Two plug-in power supplies, each 78.5 wide, 40 high and 220 long (mm), lie one above the other in a rack shelf. We need the wall on their left. Measure out from the bay's centre plane, in from the shelf's rear face, up from its underside.

- Supplies: undersides 2.5 and 44 up. Each flank has a key slot 10 high and 6 deep, centred 26 above the supply's underside, open at the inner end and closed at 195 in. Stop the supply there against 60 N, shared with the opposite wall, and refuse it upside down.
- Floor: top 1.2 up; holes 48.2 out, at 35, 120 and 205 in.
- Rear post: inner face 1.2 in; hole 50.7 out, 7 up.
- Power board: face 232 in; holes 48 out, 14 and 74 up.
- Shelf: 1.21 thick, centred 43.4 up; tabs 6 wide at 24, 110 and 200 in.

Side wall 62.8 out, cover 86.8 up. 2,000 a year.

One folded sheet can meet every neighbour, so this is 1.21 mm galvanised steel, punched on the turret and bent on the brake. The wall stands 0.4 mm clear of the supplies. Flanges turn outward, away from them: a foot with three rivet holes, a rear flange for the post and an inner flange whose face lies at 232 mm for the power board. Screws go into tapped M3 collars, since plain sheet is too thin for a thread. A lip along the top turns inward, 0.4 mm above the upper supply, and keeps it down.

Two lanced tabs, 8 mm wide, stand at 195 mm and reach 5.4 mm into the bay. Each takes 30 N. Even at its tip that gives 30 x 5.4 / (8 x 1.21² / 6) = 83 MPa, which mild steel bears. Upside down, a supply's key slot lies 12 mm lower, so its plain end hits the tab and it stays 25 mm out. Three slots, 6.2 x 1.36 mm, take the shelf's tabs.

The model, in FreeCAD:

```python
"""Left supply wall, as seen from the shelf's rear.

x = 0 is the shelf's middle, and the bay's centre plane lies at x = SUPPLY_X; y runs in from the shelf's rear face, z up from its underside.
"""

import math

import FreeCAD as App
import Part
from FreeCAD import Vector

T, R = 1.21, 1  # 18 gauge, inside bend radius
H = T / 2
RELIEF, RELIEF_PAST = 1.3, 0.8
CLEAR_M3 = 3.4
COLLAR_H = 1.2
LEDGE_L = 6
STOP_W = 8
TAB_W = 6
HEIGHT = 88
MID = HEIGHT / 2
SUPPLY_X, SUPPLY_W, SUPPLY_H, SUPPLY_Z = -153.8, 78.5, 40, (2.5, 44)
SUPPLY_L = 220
SUPPLY_BAY, SUPPLY_ROOF = SUPPLY_W / 2 + 0.4, SUPPLY_Z[1] + SUPPLY_H + 0.4
KEY_Y, KEY_Z, SHELF_Z, SHELF_TABS = SUPPLY_L - 25, 26, SUPPLY_Z[1] - H, (24, 110, 200)
POWER_Y = SUPPLY_L + 12

SUPPLY_SCREWS = [(-204.5, 7)]
SUPPLY_RIVETS = [(SUPPLY_X - SUPPLY_BAY - 8.5, y) for y in (35, 120, 205)]
POWER_SCREWS = [(SUPPLY_X - 48, MID + z) for z in (-30, 30)]

Y, Z = Vector(0, 1, 0), Vector(0, 0, 1)


def block(xs, ys, zs):
    spans = (xs, ys, zs)
    size = [b - a for a, b in spans]
    return Part.makeBox(*size, Vector(*[a for a, b in spans]))


def about(middle, size):
    return middle - size / 2, middle + size / 2


def bent(origin, up, corner, leg, lip):
    """Profile of a sheet folded at a corner of its middle plane: a leg along up, a lip along x."""
    px, py = corner
    u, v = math.copysign(1, lip), math.copysign(1, leg)
    cx, cy = px + u * (H + R), py + v * (H + R)  # centre of the bend
    outer, k = R + T, math.sqrt(0.5)

    def at(a, b):
        return origin + Vector(a, 0, 0) + up * b

    leg_out, bend_out = at(px - u * H, py + leg), at(px - u * H, cy)
    mid_out = at(cx - u * outer * k, cy - v * outer * k)
    foot_out, lip_out = at(cx, py - v * H), at(px + lip, py - v * H)
    lip_in, foot_in = at(px + lip, py + v * H), at(cx, py + v * H)
    mid_in = at(cx - u * R * k, cy - v * R * k)
    bend_in, leg_in = at(px + u * H, cy), at(px + u * H, py + leg)
    edges = [
        Part.LineSegment(leg_out, bend_out),
        Part.Arc(bend_out, mid_out, foot_out),
        Part.LineSegment(foot_out, lip_out),
        Part.LineSegment(lip_out, lip_in),
        Part.LineSegment(lip_in, foot_in),
        Part.Arc(foot_in, mid_in, bend_in),
        Part.LineSegment(bend_in, leg_in),
        Part.LineSegment(leg_in, leg_out),
    ]
    return Part.Face(Part.Wire([edge.toShape() for edge in edges]))


x, top = SUPPLY_X - SUPPLY_BAY - H, SUPPLY_ROOF + H
out = 15.5
reach = H + R + RELIEF_PAST
leg = reach + 1
wall_end = SUPPLY_L - 4

# Wall, with the reliefs of its foot and its inner flange
piece = (
    block(about(x, T), (T + 3, POWER_Y - 3), (T + 0.3, 82))
    .cut(block(about(x, T + 0.02), (24 - RELIEF, wall_end + RELIEF), (-T, T + H + reach)))
    .cut(block(about(x, T + 0.02), (POWER_Y - H - reach, POWER_Y + T), (7 - RELIEF, 82 + RELIEF)))
)

# Foot (bottom), roof lip, rear flange for the post (front) and inner flange for the power board (rear)
bottom = bent(Vector(0, 24, 0), Z, (x, T + H), leg, -14).extrude(Y * (wall_end - 24))
roof = bent(Vector(0, 6, 0), Z, (x, top), 80 - top, 8).extrude(Y * (wall_end - 6))
front = bent(Vector(0, 0, T + 0.3), Y, (x, T + H), leg, -out).extrude(Z * (82 - T - 0.3))
rear = bent(Vector(0, 0, 7), Y, (x, POWER_Y - H), -leg, -14).extrude(Z * (82 - 7))
piece = piece.fuse(bottom).fuse(roof).fuse(front).fuse(rear).removeSplitter()

# Threaded collars
thread = 3
for y, points, way in (
    (2 * T + COLLAR_H, SUPPLY_SCREWS, -1),
    (POWER_Y - T - COLLAR_H, POWER_SCREWS, 1),
):
    for px, pz in points:
        place = Vector(px, y, pz)
        piece = piece.fuse(Part.makeCylinder((thread + T) / 2, COLLAR_H, place, Y * way))
        piece = piece.cut(Part.makeCylinder(thread / 2, 2 * (T + COLLAR_H), place, Y * way))

# Rivet holes
for px, py in SUPPLY_RIVETS:
    piece = piece.cut(Part.makeCylinder(CLEAR_M3 / 2, 2 * T + 2, Vector(px, py, 0)))

# Slots for the shelf's tabs
for y in SHELF_TABS:
    piece = piece.cut(block(about(x, T), about(y, TAB_W + 0.2), about(SHELF_Z, T + 0.15)))

# Upright tabs that point into the bay; a supply that is upside down stays 25 proud
for z in [z + KEY_Z for z in SUPPLY_Z]:
    y = KEY_Y + H
    piece = piece.cut(block(about(x, T), (y - LEDGE_L, y), about(z, STOP_W)))
    piece = piece.fuse(block((x - H, x + LEDGE_L), about(y, T), about(z, STOP_W)))

result = piece.removeSplitter()
Part.show(result)
```
